The left wall of a quadcopter's nose holds a 20 mm wide camera that tilts by hand from 0 to 40 degrees and must keep its angle. With y positive aft and z from the ground, the tilt axis is at y = -81, z = 31, and the camera has a second M2 side hole 6 mm above the axis when level; M2 x 8 screws with 0.5 mm washers reach 4.5 mm deep threads, and a 2.2 mm rubber insert lies between camera and wall. The wall stands between plates at z = 19 and 49, whose M3 screws lie 14.5 mm from the centreline at y = -89 and -62 below and -82.5 and -71.5 above, takes a side panel's tongue, 15.0 to 16.1 mm from the centreline, that reaches forward to y = -51.8, and must shield the camera's body in a crash; the yearly need is 1,000.

The wall has to take M3 threads in its edges, so I make it 5 mm thick, milled from 6061 aluminium and anodised. That leaves 1 mm of metal on each side of a thread.

Its inner face is 12 mm from the centreline. The gap to the camera is then 2 mm, and the 2.2 mm insert is squeezed enough to hold the angle by friction.

Round the camera screws a recess thins the wall to 2 mm. An M2 x 8 screw then reaches 8 - 0.5 - 2 - 2 = 3.5 mm into the camera; through the full 5 mm it would reach only 0.5. One screw turns in a 2.2 mm hole, the other runs in an arc slot whose ends are the stops at 0 and 40 degrees.

The front edge slopes from y = -102 at the foot back to the top plate. A 1.4 mm groove in the rear edge takes the panel's tongue. Three windows save mass, and the openings are bevelled by 0.5 mm.

The model, in FreeCAD:

```python
"""Cage side left. Lies on its inner face: x is the craft's y, y its z."""

import math
import FreeCAD as App
import Part
from FreeCAD import Vector

BOTTOM_Z = 16
BOTTOM_T = 3
PLATE_GAP = 30
FLOOR_Z = BOTTOM_Z + BOTTOM_T
TOP_Z = FLOOR_Z + PLATE_GAP
M2_CLEAR = 2.2
CAGE_X, CAGE_T = 12, 5
CAGE_TOP_SCREWS = (-82.5, -71.5)
CAGE_FOOT_SCREWS = (-89, -62)
CAMERA_PIVOT = (-81, 31)
TILT_MOST = 40
LOCK_R = 6
CAGE_WEB = 2
CAGE_BEVEL = 0.5
CAGE_EDGE = [(-102, FLOOR_Z, 0.5), (-54, FLOOR_Z, 0.5), (-54, 27.5, 1.6), (-50, 27.5, 0.5), (-50, 46, 3), (-54, TOP_Z, 2), (-87.3, TOP_Z, 0.5), (-92.5, 38, 12), (-99.5, 27.5, 12)]
CAGE_RECESS = [(-87.5, 44, 1.5), (-84.5, 37, 4), (-84.5, 29, 3), (-87, 23, 1.5), (-70, 23, 2), (-70, 35.5, 3), (-78, 44, 2)]
CAGE_WINDOWS = [
    [(-87.5, 44, 1.5), (-85.8, 40, 1.5), (-74.2, 40, 1.5), (-78, 44, 2)],
    [(-85.3, 27, 1.5), (-87, 23, 1.5), (-70, 23, 2), (-70, 33, 1.5), (-73.6, 33, 1.5), (-73.6, 27, 2)],
    [(-70, 44, 1.5), (-66, 38, 2), (-57, 38, 2), (-57, 44, 1.5)]]  # the last starts behind the tapped hole
GROOVE_Y, GROOVE_X, GROOVE_W = -52.2, 14.8, 1.4  # in the cage's rear edge, for the side panel's tongue
CAGE_GILL, GILL_W = [(-93.5, 27), (-90, 31), (-88.2, 36.3)], 3
TAP_DRILL = {2: 1.6, 2.5: 2.05, 3: 2.5}
TAP_RUN_ON = 1.3  # drilled beyond the thread
CAGE_TOP_TAP, CAGE_FOOT_TAP = 5, 5.8


def profile(corners, z=0):
    """A face from corners with radii."""
    points = [Vector(x, y, z) for x, y, _ in corners]
    arcs = []
    for i, (_, _, radius) in enumerate(corners):
        corner = points[i]
        back = (points[i - 1] - corner).normalize()
        ahead = (points[(i + 1) % len(points)] - corner).normalize()
        half = back.getAngle(ahead) / 2
        setback = radius / math.tan(half)
        inward = (back + ahead).normalize()
        arcs.append((corner + back * setback,
                     corner + inward * (radius / math.sin(half) - radius),
                     corner + ahead * setback))
    edges = []
    for i, arc in enumerate(arcs):
        edges.append(Part.Arc(*arc).toShape())
        edges.append(Part.makeLine(arc[2], arcs[(i + 1) % len(arcs)][0]))
    return Part.Face(Part.Wire(edges))


def polar(radius, angle):
    return radius * math.cos(math.radians(angle)), radius * math.sin(math.radians(angle))


def slot_arc(points, width):
    """A face along the arc through three points, with round ends."""
    start, mid, end = [Vector(x, y, 0) for x, y in points]
    center = Part.Circle(start, mid, end).Center
    axis = (start - center).cross(mid - center).normalize()
    r = width / 2
    u0, u1, u2 = [(p - center).normalize() * r for p in (start, mid, end)]
    return Part.Face(Part.Wire([
        Part.Arc(start + u0, mid + u1, end + u2).toShape(),
        Part.Arc(end + u2, end + axis.cross(u2), end - u2).toShape(),
        Part.Arc(end - u2, mid - u1, start - u0).toShape(),
        Part.Arc(start - u0, start - axis.cross(u0), start + u0).toShape()]))


def tapped_hole(d, depth, place, direction):
    """The room of a blind tapped hole, from place along direction."""
    core, end = TAP_DRILL[d] / 2, depth + TAP_RUN_ON
    thread = Part.makeCylinder(d / 2, depth, place, direction)
    drill = Part.makeCylinder(core, end, place, direction)
    tip = Part.makeCone(core, 0, 0.6 * core, place + direction * end, direction)
    return thread.multiFuse([drill, tip]).removeSplitter()


def lock_place(tilt):
    """(y, z) of the camera's upper screw."""
    y, z = polar(LOCK_R, 90 - tilt)
    return CAMERA_PIVOT[0] + y, CAMERA_PIVOT[1] + z


def tilt_slot():
    """For the camera's upper screw; its ends are the tilt stops."""
    end_play = math.degrees((M2_CLEAR - 2) / 2 / LOCK_R)
    return slot_arc([lock_place(tilt) for tilt in (end_play, TILT_MOST / 2, TILT_MOST - end_play)], M2_CLEAR)


def cage_gill():
    return slot_arc(CAGE_GILL, GILL_W)


up = Vector(0, 0, CAGE_T)
side = profile(CAGE_EDGE).extrude(up)
side = side.cut(profile(CAGE_RECESS, CAGE_WEB).extrude(up)).removeSplitter()
for window in CAGE_WINDOWS:
    side = side.cut(profile(window).extrude(up)).removeSplitter()
groove = Part.makeBox(-GROOVE_Y, TOP_Z - FLOOR_Z, GROOVE_W, Vector(GROOVE_Y, FLOOR_Z, GROOVE_X - CAGE_X))
side = side.cut(groove).removeSplitter()
pivot_hole = Part.makeCylinder(M2_CLEAR / 2, CAGE_T, Vector(CAMERA_PIVOT[0], CAMERA_PIVOT[1], 0))
for opening in (cage_gill().extrude(up), tilt_slot().extrude(up), pivot_hole):
    side = side.cut(opening).removeSplitter()

top = max(side.Faces, key=lambda face: face.CenterOfMass.z)
outline = top.OuterWire
side = side.makeChamfer(CAGE_BEVEL, [edge for wire in top.Wires if not wire.isSame(outline) for edge in wire.Edges])

for y in CAGE_TOP_SCREWS:
    side = side.cut(tapped_hole(3, CAGE_TOP_TAP, Vector(y, TOP_Z, CAGE_T / 2), Vector(0, -1, 0)))
for y in CAGE_FOOT_SCREWS:
    side = side.cut(tapped_hole(3, CAGE_FOOT_TAP, Vector(y, FLOOR_Z, CAGE_T / 2), Vector(0, 1, 0)))

result = side.removeSplitter()
Part.show(result)
```
